In the oil damper that brakes a prosthetic knee, the piston separates the two oil rooms. Depths are measured down from the shoulder of the rod, on which the piston seats.

- Cylinder bore: 24.00 mm, hard anodised. The piston must not rub on it with bare metal.
- Rod: Ø8, with an M6 × 1 end 9 mm long below its shoulder, the first 2 mm a plain neck.
- Seal 24 × 19.5 × 3 and a wound PTFE guide strip, 2.5 wide and 1.5 thick.
- A coil spring pushes from below: 20 mm outside, 1.6 mm wire. Its lower end stands in a Ø20.5 pocket in the cylinder's floor. Its coils have to stay off the bore.
- At full bend the upper edge of an oil port lies 11.5 mm down, and nothing that fills the bore may cover it.
- Oil presses from below with up to 120 bar, or 5.4 kN.
- Stroke 39 mm, up to 175 mm/s; 200 a year.

The port limits the bore-filling part to 11.5 mm; 10 mm is enough for both grooves. The body is Ø23.7, so it is 0.15 mm off the wall on each side when centred, and the guide strip, 23.9 mm over its outside, takes the side load and still keeps it 0.10 mm off.

7075 is light and strong enough for the thread. Even if the M6 thread took all 5.4 kN and the shoulder none, its shear would be 5.4 kN / (π × 6 × 6.3 × 0.5) = 91 MPa. The piece is turned from bar, with grooves and thread in one chucking so that they run true to the rod.

A spigot below, Ø16.4 and 3 mm long, enters the spring's 16.8 mm inside. With the pocket at the other end, that centres the coils and keeps them at least 1.7 mm from the bore. Two small holes in its face take a pin spanner for tightening the piston on the rod. Threadlocker keeps it from working loose and seals the thread, which runs right through from one oil room to the other.

The part in OpenSCAD (millimetres):

```openscad
// Piston. z runs up along the rod: z = 0 is the face on which the spring pushes, and the rod's shoulder, from which the brief measures down, seats at z = 10.

$fn = 96;
eps = 0.01;

SIDES = [1, -1];  // the spanner holes lie on +x and -x
POINT = tan(20);
PISTON_D = 24;
PISTON_TALL = 10;
SPRING_SPIGOT_D = 16.4;
SPRING_GUIDE = 3;
ROD_THREAD_D = 6;
PISTON_OUT = [
    [SPRING_SPIGOT_D / 2 - 0.8, -SPRING_GUIDE],
    [SPRING_SPIGOT_D / 2, 0.8 - SPRING_GUIDE],
    [SPRING_SPIGOT_D / 2, 0],
    [PISTON_D / 2 - 0.5, 0],
    [PISTON_D / 2 - 0.15, 0.35],
    [PISTON_D / 2 - 0.15, PISTON_TALL - 0.35],
    [PISTON_D / 2 - 0.5, PISTON_TALL]
];
// Grooves: [d, z0, z1]
GUIDE_GROOVE = [20.9, 1.2, 3.8];
PISTON_GROOVE = [19.5, 5, 8.2];
SPANNER_HOLE_D = 2.5;
SPANNER_HOLE_DEPTH = 2.5;
SPANNER_HOLE_X = 5.2;


// Half of the turned piece, from its outside.
module half_section(out) {
    polygon(concat([[0, out[0][1]]], out, [[0, out[len(out) - 1][1]]]));
}

module groove(g) {
    translate([g[0] / 2, g[1]])
        square([g[0] / 2, g[2] - g[1]]);
}

// A blind hole up from z = 0, with the drill's point beyond its depth.
module drill(d, depth) {
    rotate_extrude()
        polygon([[0, -eps], [d / 2, -eps], [d / 2, depth], [0, depth + d / 2 * POINT]]);
}


difference() {
    rotate_extrude()
        difference() {
            half_section(PISTON_OUT);
            groove(GUIDE_GROOVE);
            groove(PISTON_GROOVE);
        }

    // the rod's thread, and two for a pin spanner
    translate([0, 0, -SPRING_GUIDE - eps])
        cylinder(d = ROD_THREAD_D, h = PISTON_TALL + SPRING_GUIDE + 2 * eps);
    for (s = SIDES)
        translate([s * SPANNER_HOLE_X, 0, -SPRING_GUIDE])
            drill(SPANNER_HOLE_D, SPANNER_HOLE_DEPTH);
}
```
